Design a bracket that joins two ABS plates of a toy construction kit at right angles; it carries a deck and the front of a ball hopper. Take the datum midway between two holes in the first plate, on its face, with x along the holes and y away from the face. These holes lie at x = ±6.35 mm, are 4.2 mm across and have recesses 5.0 mm wide and 1.4 mm deep in a 6.35 mm plate. The second plate lies at z = −6.35 mm and is held by pins with 4.15 mm shanks at x = ±6.35, y = 12.7 mm. Beyond y = 6.4 mm another plate may lie against z = 0. Loads are only those of small hands, which must be able to pull the joint apart. The yearly need is 240,000.

Loose pins on both sides would add pieces, so I mould two pegs onto the bracket. Each is split into arms 1.1 mm thick with a 0.3 mm bead. They must spring time after time, which calls for acetal.

The flange fills the layer from z = −6.35 to 0 and measures 25.2 x 18.95 mm. A pocket 3.0 mm deep keeps it from sinking. The wall that carries the pegs is 2.0 mm thick, well short of the plate at y = 6.4 mm.

The pegs' axes lie in the plane of the flange's face. A flat parting at z = 0 therefore serves pegs, flange and wall, and the pegs' slits open along the mould's pull, so no slides are needed.

Acetal shrinks unlike ABS. One pin hole therefore locates, and the other is a slot with 0.15 mm each way. A third hole sits between them, nearer the wall.

The model, in CadQuery:

```python
"""Corner connector."""

import math
import cadquery as cq

PITCH = 12.7
LAYER = PITCH / 2
EDGE = 6.25  # from a hole to the edge of its beam
HOLE = 4.2
RECESS, RECESS_DEPTH = 5.0, 1.4  # takes a pin's flange or bead; its floor is a cone of 45 degrees that leads the pin in
DRAFT = 1
BOSS = 7.2
NOTCH = 0.8
SHANK, FLANGE = 4.15, 4.95  # 0.05 of room in hole and recess for the scatter of the pitch; the sprung bead takes up the play
BEAD, BEAD_CREST, BEAD_GRIP = 0.3, 0.1, 0.06  # its back of 45 degrees presses on the hole's cone and draws the stack tight
PEG_TIP, PEG_SUNK = 3.3, 0.15  # a nose of 26 degrees all round: on with about 12 N, off with about 22 N
SLIT, SLIT_WIDE, SLIT_ROOT = 1.0, 2.0, 1.0  # a keyhole: arms 1.1 thick and 4.3 long, strained by 3%
BACK_WALL, CONNECTOR_POCKET = 2.0, 3.0
CONNECTOR_FLOAT = 0.15  # of a connector's second pin in its slot, each way: acetal shrinks unlike ABS
PEG_ROOT = 0.2  # the flange reaches this far into the drafted wall

half, holes = LAYER + EDGE, [(-LAYER, PITCH), (LAYER, PITCH), (0, LAYER)]


def outline(inset=0):
    """The connector's outline, with its two far corners rounded."""
    return (
        cq.Sketch()
        .push([(0, (PITCH + EDGE) / 2)])
        .rect(2 * (half - inset), PITCH + EDGE - 2 * inset)
        .reset()
        .vertices(">Y")
        .fillet(EDGE - inset)
        .reset()
    )


def hole_profile():
    """One side of the system's hole, as (radius, z): a land, and to each side a cone and a recess that runs out."""
    land = LAYER / 2 - RECESS_DEPTH
    floor = land + (RECESS - HOLE) / 2
    upper = [
        (HOLE / 2, land),
        (RECESS / 2, floor),
        (RECESS / 2 + (LAYER - floor) * math.tan(math.radians(DRAFT)), LAYER),
    ]
    return [(r, -z) for r, z in reversed(upper)] + upper


def pin_hole(plane="XZ", angle=360):
    """The system's hole through the layer about z = 0."""
    points = [(0, -LAYER), *hole_profile(), (0, LAYER)]
    return cq.Workplane(plane).polyline(points).close().revolve(angle, (0, 0, 0), (0, 1, 0))


def oblong_hole(travel):
    """The system's hole, made oblong along x by so much each way."""
    side = hole_profile()
    middle = (
        cq.Workplane("YZ", origin=(-travel, 0, 0))
        .polyline(side + [(-r, z) for r, z in reversed(side)])
        .close()
        .extrude(2 * travel)
    )
    end = pin_hole("YZ", 180)  # the half at -x
    return (
        middle
        .union(end.translate((-travel, 0, 0)))
        .union(end.rotate((0, 0, 0), (0, 0, 1), 180).translate((travel, 0, 0)))
    )


def peg():
    """A peg along +z through one layer. It is split along y into two arms, whose bead pulls out again by hand."""
    tip = LAYER - PEG_SUNK
    arms, step, shank = HOLE / 2, (RECESS - HOLE) / 2, SHANK / 2
    crest = LAYER - RECESS_DEPTH + BEAD - BEAD_GRIP
    body = (
        cq.Workplane("XZ")
        .polyline([
            (0, -PEG_ROOT),
            (FLANGE / 2, -PEG_ROOT),
            (FLANGE / 2, RECESS_DEPTH - step),
            (shank, RECESS_DEPTH - step + FLANGE / 2 - shank),
            (shank, crest - BEAD / 2),
            (arms, crest),
            (0, crest),
        ])
        .close()
        .revolve(360, (0, 0, 0), (0, 1, 0))
    )
    # Each arm has its bead about an axis of its own, so that the closed peg is round and passes the hole.
    bead = (
        cq.Workplane("XZ")
        .polyline([
            (0, crest - 2 * BEAD),
            (arms - 2 * BEAD, crest - 2 * BEAD),
            (arms, crest),
            (arms, crest + BEAD_CREST),
            (PEG_TIP / 2, tip),
            (0, tip),
        ])
        .close()
        .revolve(360, (0, 0, 0), (0, 1, 0))
    )
    for side in (-1, 1):
        body = body.union(bead.translate((side * BEAD, 0, 0)))
    keyhole = [
        (SLIT_WIDE / 2, SLIT_ROOT),
        (SLIT_WIDE / 2, crest - 1),
        (SLIT / 2, crest + BEAD_CREST / 2),
        (SLIT / 2, tip + 1),
    ]
    slit = (
        cq.Workplane("XZ", origin=(0, FLANGE, 0))
        .polyline(keyhole + [(-x, z) for x, z in reversed(keyhole)])
        .close()
        .extrude(2 * FLANGE)
        .edges("|Y")
        .edges("<Z")
        .fillet(0.6)
    )
    return body.cut(slit)


# The plate, with a V in its far edge that widens with the draft
part = cq.Workplane("XY").placeSketch(outline()).extrude(-LAYER, taper=DRAFT / 2)
spread = LAYER * math.tan(math.radians(DRAFT / 2))
notch = (
    cq.Workplane("XY", origin=(0, PITCH + EDGE, -LAYER))
    .polygon(4, 2 * (NOTCH + math.sqrt(2) * spread))
    .extrude(LAYER, taper=DRAFT / 2)
)
part = part.cut(notch)

# The pocket, cored out between the rim and the bosses
bosses = (
    cq.Workplane("XY", origin=(0, 0, -CONNECTOR_POCKET))
    .pushPoints(holes)
    .circle(BOSS / 2 + CONNECTOR_POCKET * math.tan(math.radians(DRAFT)))
    .extrude(CONNECTOR_POCKET, taper=DRAFT)
)
pocket = (
    cq.Workplane("XY")
    .placeSketch(outline(BACK_WALL))
    .extrude(-CONNECTOR_POCKET, taper=DRAFT)
    .cut(bosses)
)
part = part.cut(pocket)

# The back wall
wall = (
    cq.Workplane("XY")
    .center(0, BACK_WALL / 2)
    .rect(2 * half, BACK_WALL)
    .extrude(EDGE, taper=DRAFT / 2)
)
part = part.union(wall)

for x, y in holes[1:]:
    part = part.cut(pin_hole().translate((x, y, -LAYER / 2)))
part = part.cut(oblong_hole(CONNECTOR_FLOAT).translate((*holes[0], -LAYER / 2)))

pin = peg().rotate((0, 0, 0), (1, 0, 0), 90)
for side in (-1, 1):
    part = part.union(pin.translate((side * LAYER, 0, 0)))

result = part
```
